Each finger of a fast robot hand bends at its root through a pair of bevel gears. This is the gear on the actuator. Distances run back toward the actuator from the point where the two axes cross at 90°.

- Mating gear: 16 teeth, module 0.8, 20° pressure angle, stub addendum 0.85 modules, face width 2.6 mm; ratio 1 to 1.
- Actuator shaft: Ø5 with two flats, 3.4 across, from a shoulder at 13.6 to its end at 5.1.
- A shim of nominally 0.2 mm lies on the shoulder and sets the mesh.
- The gear, already on its actuator, enters through a Ø14.4 opening.
- Peak torque 1.71 N m, fully reversed, for 100,000 bursts. No oil.
- No rotational play on the shaft.
- 30 a year.

At the mean radius of 5.48 mm, the peak puts 312 N on a tooth of module 0.8, in both directions. Tooth roots decide the life, so they are rounded, and the front is left flat to buttress the teeth. The gear is turned from 16MnCr5, its teeth are milled one gap at a time, and they are case-hardened.

Over the tips it is Ø13.8, which passes the Ø14.4 opening. The flat front stands 4.2 mm from the crossing point, where about 0.9 mm of metal is left between bore and tooth roots.

The broached bore has two flats, which share the torque. It needs 0.03 mm of clearance to slip on, so an M2.5 set screw in the Ø12.6 hub presses on one flat and takes up the play. The hub ends at 13.4, and that face is ground because the teeth's thrust goes through it into the shim.

The part in CadQuery (millimetres):

```python
"""MP pinion."""

from math import acos, atan2, ceil, cos, hypot, pi, radians, sin, tan
import cadquery as cq

SHIM = 0.2
LEAD = 0.3  # lead-in chamfer
PLAY = 0.03  # on a hole that slips over a pin or shaft

PRESSURE, ADDENDUM, DEDENDUM = radians(20), 0.85, 1.15  # stub teeth, free of undercut

# A straight bevel gear about z with its cone apex at the origin and a tooth gap on +x
MODULE, TEETH, MATE, FACE, BACKLASH = 0.8, 16, 16, 2.6, 0.05
LAND = 0.4  # width of a gap's flat floor, where the roots are rounded up from it to the flanks
CONE = atan2(TEETH, MATE)
REACH = MODULE * hypot(TEETH, MATE) / 2
TOE = 1 - FACE / REACH

FLANGE_BACK = -16
MP_OUTPUT = 5
MP_SHOULDER = 2.4
MP_FLAT = 0.8  # depth of the shaft's two flats
MP_HUB_END = -FLANGE_BACK - MP_SHOULDER - SHIM
MP_NECK, MP_HUB, MP_HUB_START, MP_SET = 11.2, 12.6, 8.2, 10.2
MP_SCREW = 2.5


def point(height, scale=1.0):
    """(r, z) at a height in modules above the pitch cone; scale is 1 at the heel."""
    h = height * MODULE
    return scale * (REACH * sin(CONE) + h * cos(CONE)), scale * (REACH * cos(CONE) - h * sin(CONE))


def on_end(z, scale=1.0):
    """Where the teeth's end cone passes z."""
    return (scale * REACH - z * cos(CONE)) / sin(CONE), z


def flank(count=3):
    """(half gap, height in modules) at the heel: the root corner, then the involute from its base circle outward."""
    pitch = REACH * tan(CONE)
    base, root, top = pitch * cos(PRESSURE), pitch - DEDENDUM * MODULE, pitch + (ADDENDUM + 0.15) * MODULE
    start = max(base, root + 0.2 * MODULE)
    spots = []
    for r in [root] + [start + (top - start) * k / (count - 1) for k in range(count)]:
        roll = acos(min(base / r, 1))
        half = (pi * MODULE + BACKLASH) / (4 * pitch) + tan(roll) - roll - tan(PRESSURE) + PRESSURE
        spots.append((r * sin(half), (r * cos(half) - pitch) / MODULE))
    return spots


def section(scale):
    """A tooth gap's outline across the teeth, with its root corners rounded."""
    def spot(half, height):
        r, z = point(height, scale)
        return cq.Vector(r, half * scale, z)

    a, b = ([spot(s * half, height) for half, height in flank()] for s in (1, -1))
    wire = cq.Wire.assembleEdges([
        cq.Edge.makeLine(b[0], a[0]),
        cq.Edge.makeLine(a[0], a[1]),
        cq.Edge.makeThreePointArc(a[1], a[2], a[3]),
        cq.Edge.makeLine(a[3], b[3]),
        cq.Edge.makeThreePointArc(b[3], b[2], b[1]),
        cq.Edge.makeLine(b[1], b[0]),
    ])
    roots = sorted(wire.Vertices(), key=lambda v: v.X)[:2]
    return wire.fillet2D(a[0].y - LAND / 2, roots)


def d_section(d, flat, end, mouth):
    """A round with two flats across x."""
    flats = cq.Workplane("XY", origin=(0, 0, end)).rect(d - 2 * flat, 2 * d).extrude(mouth - end)
    return (
        cq.Workplane("XY", origin=(0, 0, end))
        .circle(d / 2)
        .extrude(mouth - end)
        .intersect(flats)
        .edges("|Z")
        .fillet(d / 6)
    )


back = ceil(point(-DEDENDUM)[1] * 10 + 0.4) / 10
front = point(ADDENDUM, TOE)[1]

# The blank
part = (
    cq.Workplane("XZ")
    .polyline([
        (0, front),
        point(ADDENDUM, TOE),
        point(ADDENDUM),
        on_end(back),
        (MP_NECK / 2, back),
        (MP_NECK / 2, MP_HUB_START),
        (MP_HUB / 2, MP_HUB_START),
        (MP_HUB / 2, MP_HUB_END),
        (0, MP_HUB_END),
    ])
    .close()
    .revolve(360, (0, 0), (0, 1))
)

# The teeth
gap = cq.Solid.makeLoft([section(0.72 * TOE), section(1.03)], True)
gaps = cq.Workplane("XY").polarArray(0, 0, 360, TEETH).eachpoint(lambda loc: gap.moved(loc))
part = part.cut(gaps)

# For an actuator's shaft. Both flats carry the torque, and a set screw on +x takes up their play
part = part.cut(d_section(MP_OUTPUT + PLAY, MP_FLAT, front, MP_HUB_END))
lead_in = cq.Solid.makeCone(
    MP_OUTPUT / 2 - MP_FLAT,
    MP_OUTPUT / 2 + LEAD,
    MP_FLAT + LEAD,
    cq.Vector(0, 0, MP_HUB_END - MP_FLAT - LEAD),
    cq.Vector(0, 0, 1),
)
part = part.cut(cq.Workplane(obj=lead_in))
screw = cq.Workplane("YZ", origin=(0, 0, MP_SET)).circle(MP_SCREW / 2).extrude(MP_HUB / 2)

result = part.cut(screw)
```
